Hoses and leads wind round a turning welding head, and this part anchors them so that no pull reaches the torch. It sits on a smooth steel post of Ø7 that stands on the rotor; the datum is the post's foot. The post is free between 5 and 105 mm from there. As the head is put on the largest pipe, of 89 mm, the pipe passes 6.5 mm from the post's axis, and the part must clear it. The part must hold one hose bundle of 14 mm, one wire liner of 5 mm and two electrical leads of 6 mm, side by side and square to the post. A flat lid, supplied separately, closes it with two M3 screws, 18.5 and 71.5 mm from the datum and 8 mm from the post's axis, on the lid's longer side.

The bundle can pull with 60 N in either direction. Hoses must not be crushed, and a fitter must be able to replace one without taking the part off the post. Heat and spatter are present. Yearly need: 150.

Four open slots cross one face, so each hose lifts out sideways once the lid is off. Their widths match the hoses, but their depths are only 92% of that: 12.9 mm for the bundle, 4.6 mm for the liner and 5.5 mm for the leads. The flat lid therefore squeezes each by 8%, enough to grip without closing the bore.

The body is milled 6061, 62 mm long and 41.5 mm wide at the slots, which gives the hoses a long bearing. It narrows towards the post, where width adds nothing and the pipe needs room: the oblique flat beside the bore is 6 mm from the post's axis, and must be turned to the pipe, which it clears by 0.5 mm.

Pulling at 60 N, the bundle acts 16 mm from the post and tries to turn the body with 1 N m. Two M5 set screws, 53 mm apart, bear on the post against this. They lie under the lid, so they cannot be slackened by mistake. Two M3 threads beside them take the lid's screws. The post's bore is 7.1 mm.

The model, in CadQuery:

```python
"""Hose clamp."""

import cadquery as cq

PITCH = {2.5: 0.45, 3: 0.5, 4: 0.7, 5: 0.8, 6: 1, 8: 1.25}
CLEAR = {2.5: 2.9, 3: 3.4, 4: 4.5, 5: 5.5}
POST_D = 7
HOSE_CLAMP_Z = (14, 76)
HOSE_CLAMP_X = (-16.5, 25)
HOSE_CLAMP_Y = -22.5
HOSE_SLOTS = [(60, 14), (45, 6), (36, 5), (27, 6)]  # height and width: bundle, cable, liner, cable
HOSE_GRIP = 0.92  # the slots' depth as a share of their width, so that the lid grips
HOSE_LID_SCREWS = [(8, z) for z in (18.5, 71.5)]
HOSE_CLAMP_SET_SCREWS = [(0, z) for x, z in HOSE_LID_SCREWS]  # under the lid

(x0, x1), y = HOSE_CLAMP_X, HOSE_CLAMP_Y
z0, z1 = HOSE_CLAMP_Z

clamp = (
    cq.Workplane("XY", origin=(0, 0, z0))
    .polyline([(x0, y), (x1, y), (x1, y + 1), (2.5, 7), (-1.5, 7), (-6.4, 2), (x0, y + 1)])
    .close()
    .extrude(z1 - z0)
    .edges("|Z and >Y")
    .fillet(2)
    .edges(cq.selectors.NearestToPointSelector((-6.4, 2, (z0 + z1) / 2)))
    .fillet(4)
)

for z, w in HOSE_SLOTS:
    slot = cq.Workplane("YZ").center(y, z).slot2D(2 * HOSE_GRIP * w, w).extrude(x1, both=True)
    clamp = clamp.cut(slot)

clamp = clamp.cut(cq.Workplane("XY").circle((POST_D + 0.1) / 2).extrude(z1))

lid_face = cq.Workplane("XZ", origin=(0, y, 0))
clamp = (
    clamp.copyWorkplane(lid_face)
    .pushPoints(HOSE_LID_SCREWS)
    # A blind thread, drilled some pitches deeper.
    .cboreHole(3 - PITCH[3], 3, 7, 7 + 3 * PITCH[3])
    .copyWorkplane(lid_face)
    .pushPoints(HOSE_CLAMP_SET_SCREWS)
    .cboreHole(5, CLEAR[5], 8, -HOSE_CLAMP_Y)
)

result = clamp
```
